At each end of its stroke an air piston lands on a soft ring, carried in the piston's face. Design that ring; heights are from the floor of its recess.

- Recess: 35 mm across, 2.6 mm deep, widened to 36 mm over the lowest 1.3 mm. The ring must stay in without glue.
- Landing plane: flat metal at 4.0 mm height when the piston just touches. Metal must never meet metal.
- Keep clear: a nut and its pocket, 23.1 mm across, in the middle; an air hole starting 36 mm across outside.
- Air arrives outside the ring, in a 50 mm bore, and must reach the whole piston face when it starts back.
- Duty: 0.66 J per stop, with 1,963 N still pushing.
- Greased, -20 to 80 °C; 40,000 a year.

A tough elastomer that can be moulded in quantity suits this, so I choose TPU of 95 Shore A.

The ring is 35 mm outside, 24 mm inside and 4 mm thick, and stands 1.4 mm out of its recess. I estimate that it gives 0.55 mm at 20 °C and 0.85 mm at 80 °C, which still leaves 0.55 mm between the metal faces; a test must confirm it. Rubber needs somewhere to go when squeezed, so both sides taper, to 33.4 and 24.6 mm at the landing face.

A bead near the back stands out 0.4 mm and snaps into the widened part of the recess. The mould parts at the top of that bead, and the gate sits on the hidden back.

Four notches, 3 mm wide and 1 mm deep, cross the landing face. Without them the air would first act only outside the 33.4 mm face, on 1,087 of the bore's 1,963 mm².

The part in CadQuery (millimetres):

```python
"""Buffer."""

import cadquery as cq

BUFFER_OD, BUFFER_ID, BUFFER_T = 35, 24, 4  # 95 Shore A; under 0.66 J and 10 bar it gives about 0.55 at 20 C and 0.85 at 80 C
BUFFER_FACE_OD, BUFFER_FACE_ID = 33.4, 24.6  # the taper leaves it room to bulge
BUFFER_R = (BUFFER_OD + BUFFER_ID) / 4
BUFFER_BEAD, BUFFER_BEAD_W = 0.4, 1.1
VENTS, VENT_W, VENT_DEPTH = 4, 3, 1

r = BUFFER_OD / 2
buffer = (
    cq.Workplane("XZ")
    .polyline([(BUFFER_ID / 2, 0), (r, 0), (r + BUFFER_BEAD, BUFFER_BEAD_W / 2), (r + BUFFER_BEAD, BUFFER_BEAD_W), (r, BUFFER_BEAD_W),
               (BUFFER_FACE_OD / 2, BUFFER_T), (BUFFER_FACE_ID / 2, BUFFER_T)])
    .close()
    .revolve(360, (0, 0, 0), (0, 1, 0))
)

# Vents let air reach the whole piston face at the end of the stroke
vents = (
    cq.Workplane("XY")
    .workplane(offset=BUFFER_T)
    .polarArray(BUFFER_R, 45, 360, VENTS)
    .rect(BUFFER_OD - BUFFER_ID, VENT_W)
    .extrude(-VENT_DEPTH)
)

result = buffer.cut(vents)
```
